A hoist's rope leaves a steel arm here and hangs free; this piece closes the arm's tip and leads the rope out.

- Datum: the tube's end face and axis.
- Tube: 30 mm outside, 26 mm bore, straight for 100 mm behind the face.
- Liner: a PTFE hose 10 mm outside and 5 mm inside ends here and must be anchored against the rope's drag. Its outside can take an M10 × 1 thread for 12 mm.
- Rope: 3 mm braided UHMWPE, 294 N, and about 400 N with slings in a V. It leaves 24 to 55° off the tube's axis, in any direction as the load sways, at 0.1 m/s.
- Dusty and dry, with no lubrication.
- The liner is a wearing part and will be changed.
- 80 a year.

The rope rubs here under load, at a changing angle, so the outlet must be round in every direction and hard. It is turned from 6061-T6 and hard anodised.

The throat is 6 mm, wider than the liner's 5 mm bore, so the rope meets no step on its way out. It opens in a trumpet of 15 mm radius, ten rope diameters across the bend, for the first 30°. Beyond that a 6 mm round takes over, which is harder on the rope.

A 25.7 mm plug, 15 mm long, leaves 0.3 mm in the bore for a bond. This is a low-strength retaining compound, since the guide must come out again whenever the liner is changed. Its inner edge is chamfered. A rim 30 mm across and 3 mm thick stops on the tube's end and lies flush outside.

Behind the plug a 16 mm boss reaches to 26 mm. It holds 14 mm of M10 × 1 thread, enough for the liner's 12 mm, and stays within the straight part of the tube.

CAD program (build123d, mm):

```python
"""Rope guide. Plugs a boom's tip and anchors the liner in an M10 x 1 thread. Its throat is wider than the liner's bore, and opens in a trumpet toward the free rope."""

import math
from build123d import *

PITCH = {2: 0.4, 3: 0.5, 4: 0.7, 5: 0.8, 6: 1, 8: 1.25, 10: 1}
TAP_DRILL = {2: 1.6, 3: 2.5, 4: 3.3, 5: 4.2, 6: 5, 8: 6.8, 10: 9}
BOOM_D = 30
BOOM_WALL = 2
LINER_D = 10
GUIDE_L, GUIDE_RIM, GUIDE_BORE, GUIDE_BOSS, GUIDE_THREAD = 15, 3, 6, (16, 26), 14
GUIDE_D = BOOM_D - 2 * BOOM_WALL - 0.3
GUIDE_FLARE = 15


def corners(sketch, *points):
    return [sketch.vertices().sort_by_distance((*p, 0))[0] for p in points]


plug, throat, core, boss, end = GUIDE_D / 2, GUIDE_BORE / 2, TAP_DRILL[LINER_D] / 2, GUIDE_BOSS[0] / 2, -GUIDE_BOSS[1]
floor = end + GUIDE_THREAD + 3 * PITCH[LINER_D]
start = floor + 1.5
mouth = throat + GUIDE_FLARE - math.sqrt(GUIDE_FLARE ** 2 - (GUIDE_RIM - start) ** 2)
with BuildPart() as guide:
    with BuildSketch(Plane.XZ) as section:
        with BuildLine():
            Polyline((mouth, GUIDE_RIM), (BOOM_D / 2, GUIDE_RIM), (BOOM_D / 2, 0), (plug, 0), (plug, 1 - GUIDE_L), (plug - 1, -GUIDE_L),
                     (boss, -GUIDE_L), (boss, end), (LINER_D / 2, end), (LINER_D / 2, end + GUIDE_THREAD), (core, end + GUIDE_THREAD),
                     (core, floor), (throat, floor + 0.6 * (core - throat)), (throat, start))
            TangentArc((throat, start), (mouth, GUIDE_RIM), tangent=(0, 1))
        make_face()
        fillet(corners(section, (mouth, GUIDE_RIM)), 6)
    revolve(axis=Axis.Z)

result = guide.part
```
